We need a cover over the encoder at the rear of a servo motor, 6,000 a year. It also carries the encoder's receptacle. Datum: the rear bracket's flat face and the shaft axis.

The bracket has a spigot for an 83 mm bore, 5 mm long, with an O-ring, and four M4 threads at 28 mm to either side and 42.5 mm above and below the axis. The encoder and its wires fill 78 mm across near the face, 62 mm further back, and reach 38.5 mm deep. The machine leaves 66 mm.

The receptacle points up, 25 mm behind the face, its seat 66 mm above the axis. It has a 38 mm square flange on a rubber gasket, four M3 screws on a 29.4 mm square, and a 25 mm barrel, 7 mm long, with solder cups that end 11 mm below the flange. Five wires run from it down to the encoder. Coolant splashes the outside, and the cover must come off for service.

A closed pot with a tower on its side suits die casting in A380: the pot draws along the axis and one slide forms the tower's room. After casting, only the mouth, the bore and the receptacle seat are machined, and the holes drilled.

At 46 mm long the cover leaves 4.5 mm behind the wires, with a 3 mm end wall. The barrel is also about 3 mm thick, thinning to 2.35 mm where the 83 mm bore is cut for the O-ring.

The tower's room is 32 mm square, which clears the 25 mm barrel by 3.5 mm at the seat and, with the draft, 3.3 mm at the barrel's end, and lets the wires through. I cut its corners by 7 mm, because the M3 threads stand there; that leaves about 1.6 mm between thread and room. The threads are blind, so water cannot follow the screws. Four 4 mm lugs take the M4 screws outside the seal. Low drafted fins run along the barrel.

The cover cannot come off while the motor is in the machine. It must slide back 38.5 mm to clear the encoder and its wires, which takes 84.5 mm behind the face, and the machine leaves 66 mm. A shorter cover would not cure that. So the encoder is serviced on the bench: the motor is unbolted and taken out of the machine first, and the cover then has its 84.5 mm. Whether the motor can be taken out is still open: its shaft stands 58 mm ahead of its mounting face, and behind the cover there are only 66 − 46 = 20 mm to draw it back. If it cannot leave sideways after those 20 mm, whatever stands behind the cover must be made to come off. This must be settled on the machine before the cover is tooled. An encoder that has been off its shaft needs that anyway, because it must be set to the rotor again with the motor uncoupled; but even a loose plug now means taking the motor out. The service instructions must say so, and that the slide of a vertical axis is propped before the motor is unbolted.

The part in CadQuery (millimetres):

```python
"""Encoder cover."""

from math import atan2, cos, radians, sin, tan
import cadquery as cq

PITCH = {2.5: 0.45, 3: 0.5, 4: 0.7, 5: 0.8, 6: 1.0, 8: 1.25}
CLEAR = {2.5: 2.9, 3: 3.4, 4: 4.5, 6: 6.6, 8: 9.0}
LEAD_IN = 0.5
STOCK = 0.5  # on the machined faces of die castings
DRAFT, CORE_DRAFT = 1.5, 3
SQUARE = 130
FRONT_T = 13
FRAME_L = 120
FRAME_END = -FRONT_T - FRAME_L
SPIGOT_L = 5
REAR_T = 6
COVER_L = 46  # it slides back 38.5 to come off, 84.5 in all: the motor is taken out of the machine first
COVER_R = 43
COVER_DRAFT = 1.2
SIDE_FINS, SIDE_FIN_PITCH, SIDE_FIN_TIP = 5, 8.7, 49
RAY_ANGLES, RAY_TIP, RAY_FLARE, COVER_FIN_TIP_T, SIDE_FIN_FLARE = (30, 40, 50), 46.5, 16, 1.2, 8
TOWER_W, TOWER_TOP, TOWER_FRONT, TOWER_BLEND = 38, 66, 6, 4
COVER_END_T, COVER_BORE, TOWER_ROOM, TOWER_CORNER, TOWER_THREAD = 3, 83, 32, 7, 8
LUG_X = 28
LUG_Y = 42.5
LUG_W = 9
LUG_T = 4
REAR_X = FRAME_END - REAR_T
LUGS = [(sx * LUG_X, sy * LUG_Y) for sx in (1, -1) for sy in (1, -1)]
SIGNAL_SHELL = (31.8, 38, 29.4, 27, 25)  # shell 20, 1 1/4-18 UNEF
SIGNAL_X = -164


def lean(depth, angle=DRAFT):
    """How far a drafted wall moves over its depth."""
    return depth * tan(radians(angle))


def section(points):
    """Half a section of a round piece, as (radius, z)."""
    return cq.Workplane("XZ").polyline(points).close()


def drill_depth(size, thread):
    return thread + 2 * PITCH[size]


def tapped(size, depth):
    """A blind tapped hole, down from z = 0, with its tap drill's run-on and point."""
    core, floor = (size - PITCH[size]) / 2, -drill_depth(size, depth)
    return section(
        [(0, 0), (0, floor - 0.6 * core), (core, floor), (core, -depth), (size / 2, -depth), (size / 2, 0)]
    ).revolve(360, (0, 0), (0, 1))


def cover_fin(root, tip, flare):
    """One fin along +x from root to tip, thinner toward its tip and toward the cover's closed end."""
    def across(z):
        grow = lean(COVER_L - z, COVER_DRAFT)
        half = COVER_FIN_TIP_T / 2 + grow * 0.7
        foot = half + lean(tip - root, flare)
        return (
            cq.Workplane("XY", origin=(0, 0, z))
            .polyline([(root + grow, -foot), (tip + grow, -half), (tip + grow, half), (root + grow, foot)])
            .close()
            .val()
        )
    return cq.Workplane(obj=cq.Solid.makeLoft([across(-STOCK), across(COVER_L)], True))


def tower_blend(way):
    """The cove between one side of the tower and the barrel."""
    def across(z):
        side, barrel = TOWER_W / 2 + lean(COVER_L - z, 1), COVER_R + lean(COVER_L - z, COVER_DRAFT)
        x = side + TOWER_BLEND
        y = ((barrel + TOWER_BLEND) ** 2 - x ** 2) ** 0.5
        radius, turn = TOWER_BLEND - 0.02, atan2(y, x)

        def cove(angle):
            return way * (x - radius * cos(angle)), y - radius * sin(angle)

        return (
            cq.Workplane("XY", origin=(0, 0, z))
            .moveTo(*cove(0))
            .threePointArc(cove(turn / 2), cove(turn))
            .lineTo(way * x * 0.8, y * 0.8)
            .lineTo(way * (side - 1), y)
            .close()
            .val()
        )
    return cq.Workplane(obj=cq.Solid.makeLoft([across(TOWER_FRONT), across(COVER_L)], True))


def tower_room():
    """The shaft under the encoder receptacle."""
    shaft = (
        cq.Sketch()
        .rect(TOWER_ROOM, TOWER_ROOM)
        .vertices()
        .chamfer(TOWER_CORNER)
        .reset()
        .vertices()
        .fillet(3)
        .reset()
    )
    return (
        cq.Workplane("XZ", origin=(0, TOWER_TOP + STOCK, REAR_X - SIGNAL_X))
        .placeSketch(shaft)
        .extrude(TOWER_TOP - COVER_R * 0.75, taper=2)
    )


def cover_room():
    mouth = COVER_BORE / 2 - STOCK
    return (
        section([
            (0, -STOCK),
            (mouth, -STOCK),
            (mouth - lean(COVER_L, DRAFT), COVER_L - COVER_END_T),
            (0, COVER_L - COVER_END_T),
        ])
        .revolve(360, (0, 0), (0, 1))
        .faces(">Z")
        .edges()
        .fillet(2)
    )


def encoder_cover_casting():
    """Its mouth is z = 0, and z points away from the motor."""
    top, foot = TOWER_TOP + STOCK, COVER_R * 0.8
    casting = section(
        [(0, -STOCK), (COVER_R + lean(COVER_L, COVER_DRAFT), -STOCK), (COVER_R, COVER_L), (0, COVER_L)]
    ).revolve(360, (0, 0), (0, 1))

    for n in range(SIDE_FINS):
        y = (n - (SIDE_FINS - 1) / 2) * SIDE_FIN_PITCH
        fin = cover_fin((COVER_R ** 2 - y ** 2) ** 0.5 - 1.5, SIDE_FIN_TIP, SIDE_FIN_FLARE)
        for half in (0, 180):
            casting = casting.union(fin.rotate((0, 0, 0), (0, 0, 1), half).translate((0, y, 0)))

    ray = cover_fin(COVER_R - 1, RAY_TIP, RAY_FLARE)
    for turn in [half + way * angle for angle in RAY_ANGLES for way in (1, -1) for half in (0, 180)]:
        casting = casting.union(ray.rotate((0, 0, 0), (0, 0, 1), turn))

    lugs = (
        cq.Workplane("XY", origin=(0, 0, -STOCK))
        .pushPoints([(x, y - y / LUG_Y * LUG_W / 2) for x, y in LUGS])
        .slot2D(2 * LUG_W, LUG_W, 90)
        .extrude(LUG_T + STOCK, taper=CORE_DRAFT)
    )

    wide = TOWER_W / 2 + lean(COVER_L - TOWER_FRONT, 1)
    tower_side = (
        cq.Workplane("YZ")
        .polyline([(foot, TOWER_FRONT - lean(top - foot)), (top, TOWER_FRONT), (top, COVER_L), (foot, COVER_L)])
        .close()
        .extrude(TOWER_W, both=True)
    )
    tower = (
        cq.Workplane("XZ", origin=(0, top, 0))
        .polyline([(-wide, TOWER_FRONT - 1), (wide, TOWER_FRONT - 1), (TOWER_W / 2, COVER_L), (-TOWER_W / 2, COVER_L)])
        .close()
        .extrude(top - foot)
        .intersect(tower_side)
    )

    return (
        casting.union(lugs)
        .union(tower)
        .union(tower_blend(1))
        .union(tower_blend(-1))
        .cut(cover_room())
        .cut(tower_room())
    )


bore = COVER_BORE / 2
top = cq.Plane(origin=(0, TOWER_TOP, REAR_X - SIGNAL_X), xDir=(1, 0, 0), normal=(0, 1, 0))

spigot = section([
    (0, -1),
    (SQUARE, -1),
    (SQUARE, 0),
    (bore + LEAD_IN, 0),
    (bore, 1),
    (bore, SPIGOT_L + LEAD_IN),
    (0, SPIGOT_L + LEAD_IN),
]).revolve(360, (0, 0), (0, 1))
tower_stock = cq.Workplane(top).rect(SQUARE, SQUARE).extrude(2 * STOCK)
lug_holes = (
    cq.Workplane("XY", origin=(0, 0, -1))
    .pushPoints(LUGS)
    .circle(CLEAR[4] / 2)
    .extrude(COVER_L + 2)
)
thread = tapped(3, TOWER_THREAD).val()
tower_holes = (
    cq.Workplane(top)
    .rarray(SIGNAL_SHELL[2], SIGNAL_SHELL[2], 2, 2)
    .eachpoint(lambda loc: thread.moved(loc), True)
)

result = (
    encoder_cover_casting()
    .cut(spigot)
    .cut(tower_stock)
    .cut(lug_holes)
    .cut(tower_holes)
)
```
